- The middle bone of a prosthetic finger, bent by one cord and opened by springs.
- Two parallel hinge axes, 35 mm apart. Datum: the upper one.
- Upper neighbour: a fork with a 9.6 mm slot, its floor 6.2 mm above the axis. It grips a 2 mm coiled pin, which may be 2.25 mm across between the cheeks. Travel 0 to 75°, with a firm stop at each end.
- Lower neighbour: a tongue 8.4 mm wide and 5.3 mm in radius, travel 0 to 52.5°. This link must grip its 2 mm pin.
- Cord: 0.8 mm, 3.1 mm to the palm side of both axes when straight, with up to 208 N in it. It should gain leverage at the upper hinge as that bends.
- A spring at each hinge: 5.4 mm across, 5 mm long, 0.6 mm wire, legs 10 mm long.
- Fingers stand 21.5 mm apart.
- Two per hand, 20 a year.

A cord tunnel, two spring seats and rounded lips inside a slim link are hard to reach with a cutter. At 20 a year I print it in PA12 powder, then drill the fine holes to size.

The upper end is a tongue 9 mm wide, with 0.3 mm of play a side in its fork. Its pin hole is 2.45 mm, free of a 2.25 mm pin. A heel meets the fork's floor when the finger is straight, and a lip meets it at 75°. A pocket 5.4 mm wide holds the spring. The pins load the lower fork's cheeks hardest. Together 3.2 mm thick, they bear 208 N / (3.2 × 2) = 33 MPa, high for nylon but only in a stall.

The cord runs in a 1.2 mm slit over a rounded bridge 4 mm below the axis. As the hinge bends, the bridge lifts the cord, and its lever grows from 3.1 mm to 4.4 mm at 68°.

The lower end is a fork with a 9 mm slot and a tight 1.95 mm pin hole. A funnel there leads the next spring's leg in.

CAD program (build123d, mm):

```python
"""Long second link."""

import math
from build123d import *

X, Y, Z = Vector(1, 0, 0), Vector(0, 1, 0), Vector(0, 0, 1)
CUT = Mode.SUBTRACT
PRESS = 0.05


def sin(degrees):
    return math.sin(math.radians(degrees))


def cos(degrees):
    return math.cos(math.radians(degrees))


def hole(at, along, d, depth, **more):
    """A drilled hole, from its mouth."""
    return dict(at=Vector(at), along=Vector(along), d=d, depth=depth, **more)


FINGERS = {"index": (-35.5, 45, 29), "middle": (-14, 53, 35), "ring": (7.5, 45, 35), "little": (29, 35, 23)}  # x, first link, second link
FINGER_RANGE = (0, 75)
MID_HINGE = (5.7, 9, 4)
END_HINGE = (5.3, 8.4, 1.5)
TENDON_D, TENDON_AT, LIP_R = 0.8, 3.1, 1  # braided UHMWPE; where it lies when taut; the radius of every edge that it slides over in a digit
STOP_LIP = (0.35, 0.75)  # where a tongue's lip meets the fork's floor at full curl, as shares of the hinge's radius
KNUCKLE_PIN, FINGER_PIN, SIDE_PLAY, END_PLAY = 3, 2, 0.3, 0.5
RUNNING_HOLES = {KNUCKLE_PIN: 3.2, FINGER_PIN: 2.45}  # drilled; between the cheeks an ISO 8750 coiled pin keeps its free size, 2.25 at most
TONGUE_LEAD = 0.5
TUNNEL_D, CORD_SLIT, SPRING_SLOT, SLOT_FLOOR, LEG_HOLE, LEG_FUNNEL = 2, 1.2, 5.4, 3, 2, 4.2
TUNNEL_Y = (TUNNEL_D - TENDON_D) / 2 - TENDON_AT  # a taut cord lies on the palm side of its tunnel
FINGER_SPRING = dict(wire=0.6, r=2.4, turns=7, pitch=0.62, leg=10, free=36)  # music wire, bent to 1130 MPa at the stop
SPRING_HALF = FINGER_SPRING["turns"] * FINGER_SPRING["pitch"] / 2
LEG_HOLE_X = (SPRING_SLOT - LEG_HOLE) / 2
LEG_HOLE_Y = FINGER_SPRING["r"] - round(math.sqrt(((LEG_HOLE - FINGER_SPRING["wire"]) / 2) ** 2 - (SPRING_HALF - LEG_HOLE_X) ** 2) + 0.01, 2)  # each leg bears on the back of its hole


def block(x, y, z, mode=Mode.ADD):
    with Locations((min(x), min(y), min(z))):
        Box(abs(x[1] - x[0]), abs(y[1] - y[0]), abs(z[1] - z[0]), align=Align.MIN, mode=mode)


def rod(d, at, along, length, mode=Mode.ADD):
    with Locations(Plane(Vector(at), z_dir=along)):
        Cylinder(d / 2, length, align=(Align.CENTER, Align.CENTER, Align.MIN), mode=mode)


def outline(points, radii=None):
    """A flat face through points, with a radius at the corners that have one."""
    with BuildSketch() as sketch:
        area = sum(a[0] * b[1] - a[1] * b[0] for a, b in zip(points, [*points[1:], points[0]]))
        Polygon(*(points if area > 0 else points[::-1]), align=None)
        for point, r in zip(points, radii or ()):
            if r:
                fillet(sketch.vertices().sort_by_distance((*point, 0))[0], r)
    return sketch.sketch


def across(sketch, x0, x1, mode=Mode.ADD):
    """Extrudes a sketch in y and z along x."""
    extrude(Plane.YZ.offset(x0) * sketch, x1 - x0, dir=X, mode=mode)


def through(sketch, y0, y1, mode=Mode.ADD):
    """Extrudes a sketch in x and z along y."""
    extrude(Plane.XZ.offset(-y0) * sketch, y1 - y0, dir=Y, mode=mode)


def turned(points, radii=None, mode=Mode.ADD, at=Location()):
    """Revolves a half section (radius, z) about z."""
    revolve(at * (Plane.XZ * outline(points, radii)), Axis.Z.located(at), mode=mode)


def drill(holes):
    for h in holes:
        r, depth = h.get("ream", h["d"]) / 2, h["depth"]
        point = 0 if h.get("angle") == 180 else h["d"] / 2 * cos(59) / sin(59)
        wall = [(r, depth)]
        if "tap" in h:
            wall += [(r, h["tap_depth"]), (r := h["tap"] / 2, h["tap_depth"])]
        if "countersink" in h:
            wall += [(r, h["countersink"] / 2 - r), (r := h["countersink"] / 2, 0)]
        turned([(0, -1), (0, depth + point), *wall, (r, -1)], mode=CUT, at=Plane(h["at"], z_dir=h["along"]).location)


def facing(at, out):
    """A place whose z points out of a face."""
    return Plane(Vector(at), z_dir=out).location


def root_holes(hinge, pin=FINGER_PIN):
    """In a tongue: for the spring's lower leg, and loose on the pin, with a lead-in on the side that the pin comes from."""
    d, side = RUNNING_HOLES[pin], -1 if pin == KNUCKLE_PIN else 1
    return [hole((-LEG_HOLE_X, LEG_HOLE_Y, -SLOT_FLOOR), -Z, LEG_HOLE, FINGER_SPRING["leg"] + 0.5 - SLOT_FLOOR), hole((side * hinge[1] / 2, 0, 0), X * -side, d, hinge[1] + 0.2, countersink=d + 0.6)]


def leg_funnel(z, hinge, x=0):
    """In a fork. The link is offered up leaning back, with the spring slack, and the funnel leads the upper leg in."""
    floor = hinge[0] + END_PLAY
    return hole((x + LEG_HOLE_X, LEG_HOLE_Y, z + floor), Z, LEG_HOLE, FINGER_SPRING["leg"] + 0.5 - floor, countersink=LEG_FUNNEL)


def pin_hole(at, width):
    """Across a fork, tight on a coiled pin."""
    return hole(Vector(at) + X * width / 2, -X, FINGER_PIN - PRESS, width + 1.5, countersink=FINGER_PIN + 0.5)


def tunnel(mouth, toward):
    """A cord's tunnel, from its rounded mouth in a fork's floor."""
    r, flare, length = TUNNEL_D / 2, TUNNEL_D / 2 + LIP_R + 0.1, (Vector(toward) - Vector(mouth)).length
    turned([(0, -2), (flare, -2), (flare, 0), (r, 0), (r, length), (0, length)], [0, 0, 0, LIP_R], CUT, facing(mouth, Vector(toward) - Vector(mouth)))


def tongue(hinge, curl):
    """The round end of a link, with a heel that stops it when straight, a lip that stops it at the curl, a pocket for the spring, and a slit for the cord over a rounded bridge."""
    r, w, bridge = hinge
    top, half = r + END_PLAY - 0.1, w / 2
    with BuildPart() as end:
        rod(2 * r - 0.1, (-half, 0, 0), X, w)
        block((-half, half), (0.05 - r, r - 0.05), (-r - 1.5, 0))
        block((-half, half), (r / 2, r - 0.05), (0, top))
        with Locations(Rot(curl, 0, 0)):
            block((-half, half), [-r * share for share in STOP_LIP], (0, top))
        for s in (-1, 1):
            through(outline([(s * half, top - 2.5), (s * (half - TONGUE_LEAD), top), (s * half, top)]), -2 * r, 2 * r, CUT)
    add(end.part)
    block((-SPRING_SLOT / 2, SPRING_SLOT / 2), (-SLOT_FLOOR, SLOT_FLOOR), (-SLOT_FLOOR, top), CUT)
    block((-SPRING_SLOT / 2, SPRING_SLOT / 2), (-r - 1, 0), (FINGER_SPRING["r"], top), CUT)
    crest, wall_ = LIP_R - bridge, TUNNEL_Y - TUNNEL_D / 2 - 0.05
    across(outline([(wall_, crest), (wall_, -bridge - 0.2), (0, -bridge - 0.2), (0, top), (-2 * r, top), (-2 * r, crest)], [LIP_R]), -CORD_SLIT / 2, CORD_SLIT / 2, CUT)


def fork(z, hinge, x=0):
    r, w = hinge[:2]
    block((x - w / 2 - SIDE_PLAY, x + w / 2 + SIDE_PLAY), (-20, 20), (z - r - 1, z + r + END_PLAY), CUT)


def shaft(top, end, radii, widths, belly, edge, tip=False):
    """The body of a link, swelling between its ends; it ends round about z = end."""
    (r0, r1), (w0, w1) = radii, widths
    neck = end + r1 + END_PLAY
    with BuildSketch() as side:
        with BuildLine():
            for s in (-1, 1):
                if tip:
                    ThreePointArc((s * r0, top), (s * ((r0 + r1) / 2 + belly), (top + end) / 2), (s * r1, end))
                else:
                    ThreePointArc((s * r0, top), (s * ((r0 + r1) / 2 + belly), (top + neck) / 2), (s * r1, neck))
                    Line((s * r1, neck), (s * r1, end))
            ThreePointArc((-r1, end), (0, end - r1), (r1, end))
            Line((-r0, top), (r0, top))
        make_face()
        fillet(side.vertices().group_by(Axis.Y)[0 if tip else 1], 8)
    with BuildPart() as body:
        across(side.sketch, -w0, w0)
        through(outline([(-w0 / 2, top), (w0 / 2, top), (w1 / 2, end - r1 - 0.5), (-w1 / 2, end - r1 - 0.5)]), -20, 20, Mode.INTERSECT)
        fillet([e for e in body.edges() if abs(e.center().X) > w1 / 4 and e.center().Z < top - 0.1], edge)
    return body.part


def link_holes(length, root, end, widths, pin=FINGER_PIN):
    return [*root_holes(root, pin), leg_funnel(-length, end), pin_hole((0, 0, -length), widths[1] + 0.2)]


def link(length, root, end, widths, pin=FINGER_PIN, vent=3.5, belly=0.7, edge=1.4, curl=FINGER_RANGE[1]):
    with BuildPart() as part:
        add(shaft(-root[0] - END_PLAY, -length, (root[0], end[0]), widths, belly, edge))
        tongue(root, curl)
        fork(-length, end)
        tunnel((0, TUNNEL_Y, end[0] + END_PLAY - length), (0, TUNNEL_Y, 0))
        rod(2, (vent, -3, -root[0] - 3.5), -Y, 8, CUT)
        drill(link_holes(length, root, end, widths, pin))
    return part.part


SECOND_WIDTHS = (13.4, 12)
SECOND_SIZES = {finger: (second, MID_HINGE, END_HINGE, SECOND_WIDTHS) for finger, (_, _, second) in FINGERS.items()}
finger = "middle"

result = link(*SECOND_SIZES[finger], vent=3.2, belly=0.4)
```
